- Sets the mesh of a pair of bevel gears in a robot's wrist, by fixing how far one gear stands from its bearing.
- Sits on a Ø110 shaft, between the gear's shoulder, Ø115, and the bearing's inner ring, which reaches Ø116.
- Nominal gap: 1 mm. The true value differs from wrist to wrist and is measured at assembly.
- Pitch cone angle of the gear: 55°; pressure angle 20°.
- Clamped hard between flat faces and does not turn against them. Greased.
- 800 a year.

Moving this gear by a given amount changes the play in its mesh by 2 x tan 20° x sin 55° = 0.6 of that amount. So a few hundredths of a millimetre matter, and no fixed thickness fits every pair.

The shim is therefore a flat ring of 1 mm nominal thickness, ground to what the measured pair asks. Grinding only thins it: a ring cut at 1 mm has no stock, and is too thin for every wrist whose gap comes out above 1 mm. So the blank is cut from 1.5 mm sheet, which leaves 0.5 mm to grind off at the nominal gap. The model is this blank, before grinding. A single ring keeps its faces parallel; a stack of foils would add joints that settle under the clamping force.

The bore of 110.2 mm slips over the shaft. The outside of 115 mm covers the gear's shoulder and stays on the inner ring, clear of the bearing's outer part.

The load only squeezes it, so soft DC01 sheet is enough. A laser cuts the thin ring without a tool and without the clamping that would bend it.

The model, in CadQuery:

```python
"""Large shim."""

import cadquery as cq

SHIM_T = 1  # as ground for the nominal gap
GRIND_STOCK = 0.5  # grinding only thins the ring, and some gaps come out above nominal
J5_BEARING = 110

bearing = J5_BEARING
t = SHIM_T + GRIND_STOCK  # the blank, as cut from sheet

result = (
    cq.Workplane("XY")
    .circle((bearing + 5) / 2)
    .circle((bearing + 0.2) / 2)
    .extrude(t)
)
```
